This cover spins at 300 rpm with the laser unit of a floor robot and keeps dust and fingers off it. 200,000 a year.

Datum: the spin axis, at the top face of the rotor that carries everything.
- Rotor: radius 28.85 mm at its top, 29.2 at 2 mm lower down and 29.25 behind the belt. It has two 2.5 mm holes at radius 18.5, one ahead and one behind.
- Drive belt: round, 1.5 mm thick, on the rotor, centred 5.5 below the datum. It must not climb off upward.
- Laser unit: 31 wide, from 14 behind to 12 ahead of the axis, 16 high. Two 8 mm lens barrels, 11 to each side and 10 up, end 23.5 ahead and need a free view forward.
- Fixed cap round it: inside radius 33.8, underside 21 up. It can shift 1.5 sideways.

The belt decides where the skirt ends. I bring its foot down to 4.65 mm below the datum, 0.1 above the belt, with an outside radius of 31, so the hood itself is the belt's upper flange. Inside, it clears the rotor by about 0.15 mm.

The roof ends at 19.5, which leaves 1.5 under the cap, and the sides keep at least 1.3 when the cap shifts. Walls are 1.6 to 2.2 mm.

Two bosses hang from the roof to the rotor's top, over its two holes, and take 2.2 mm thread-forming screws from below. They also line the lens openings up with the lenses, but with them alone the hood would go on just as well half a turn out, and then the laser unit is blind. So it has a key: a rib 1.2 mm thick under the roof, 11 to one side and from 17 to 21 behind the axis, that reaches down to 8 above the datum and stays 3 mm clear of the laser unit. On a hood that is turned round, this rib lands on a lens barrel, whose top is 14 up, and holds the hood 6 mm too high. The lens openings are 9 mm holes that run parallel, straight ahead, so one slide in the mould forms both.

It is injection moulded in PC-ABS, black against stray light. The corner between roof and wall has a 1 mm fillet.

CAD program (FreeCAD, mm):

```python
"""Turret hood. It spins about z; the datum, the rotor's top face, is at z = 70, and +y is ahead."""

import math
import FreeCAD as App
import Part
from FreeCAD import Vector

DRAFT = 0.6  # degrees, on the bosses, their bores and the key; the walls' profile has its own taper, and the short lens openings have none
PILOT = 1.75
BOSS = 4.8
CORNER_R, ROOT_R = 1, 0.6  # inside corners between walls, and the roots of ribs and bosses
DRUM_R = 29.25
ROTOR_TOP = 70
BELT_Z = 64.5
BELT_D = 1.5
HEAD_R, HEAD_TOP, LASER_Z, LENS_X = 31, 89.5, 80, 11
HEAD_SCREW_R = 18.5
KEY_T, KEY_Y, KEY_Z = 1.2, (-21, -17), 78  # a rib behind the axis, in line with a lens: its thickness, its ends and its foot


def slope(rise, angle=DRAFT):
    return rise * math.tan(math.radians(angle))


def polar(r, angle):
    return r * math.cos(math.radians(angle)), r * math.sin(math.radians(angle))


def turned(*profile):
    """A profile of (radius, level) turned all round."""
    points = [Vector(r, 0, z) for r, z in profile]
    face = Part.Face(Part.makePolygon(points + points[:1]))
    return face.revolve(Vector(0, 0, 0), Vector(0, 0, 1), 360)


def rectangle(x0, x1, y0, y1, z):
    points = [Vector(x0, y0, z), Vector(x1, y0, z), Vector(x1, y1, z), Vector(x0, y1, z)]
    return Part.makePolygon(points + points[:1])


def edges_at(body, z):
    return [e for e in body.Edges if all(abs(v.Z - z) < 1e-4 for v in e.Vertexes)]


HOOD_SCREWS = [polar(HEAD_SCREW_R, a) for a in (90, 270)]

foot = BELT_Z + BELT_D / 2 + 0.1
ceiling = HEAD_TOP - 1.7
hood = turned((DRUM_R + 0.15, foot), (HEAD_R, foot), (HEAD_R - 0.3, HEAD_TOP - 1), (HEAD_R - 1.3, HEAD_TOP), (0, HEAD_TOP), (0, ceiling),
              (DRUM_R - 0.7, ceiling), (DRUM_R - 0.3, ROTOR_TOP + 0.1), (DRUM_R + 0.1, ROTOR_TOP - 2))
hood = hood.makeFillet(CORNER_R, [e for e in edges_at(hood, ceiling) if isinstance(e.Curve, Part.Circle)])

# these line the ports up with the lenses, but also fit half a turn out
height = ceiling - ROTOR_TOP
bosses = [Part.makeCone(BOSS / 2, BOSS / 2 + slope(height), height, Vector(x, y, ROTOR_TOP)) for x, y in HOOD_SCREWS]

# so a key lands on a lens barrel if the hood is turned round
x0, x1 = LENS_X - KEY_T / 2, LENS_X + KEY_T / 2
inset = slope(ceiling - KEY_Z)
key = Part.makeLoft([rectangle(x0 + inset, x1 - inset, KEY_Y[0] + inset, KEY_Y[1] - inset, KEY_Z),
                     rectangle(x0, x1, KEY_Y[0], KEY_Y[1], ceiling)], True, True)

hood = hood.multiFuse(bosses + [key]).removeSplitter()
# the roots of the bosses and the key, without the ceiling's long outer edge
hood = hood.makeFillet(ROOT_R, [e for e in edges_at(hood, ceiling) if e.Length < 20])

# bores for thread-forming screws, with chamfered mouths
depth = 8
bore_r = (PILOT + slope(6)) / 2
for x, y in HOOD_SCREWS:
    mouth = Vector(x, y, ROTOR_TOP)
    hood = hood.cut(Part.makeCone(bore_r, bore_r - slope(depth), depth, mouth))
    hood = hood.cut(Part.makeCone(PILOT / 2 + 0.3, PILOT / 2, 0.3, mouth))

# lens ports
for x in (LENS_X, -LENS_X):
    hood = hood.cut(Part.makeCylinder(9 / 2, HEAD_R + 10 - 20, Vector(x, 20, LASER_Z), Vector(0, 1, 0)))

result = hood
Part.show(result)
```
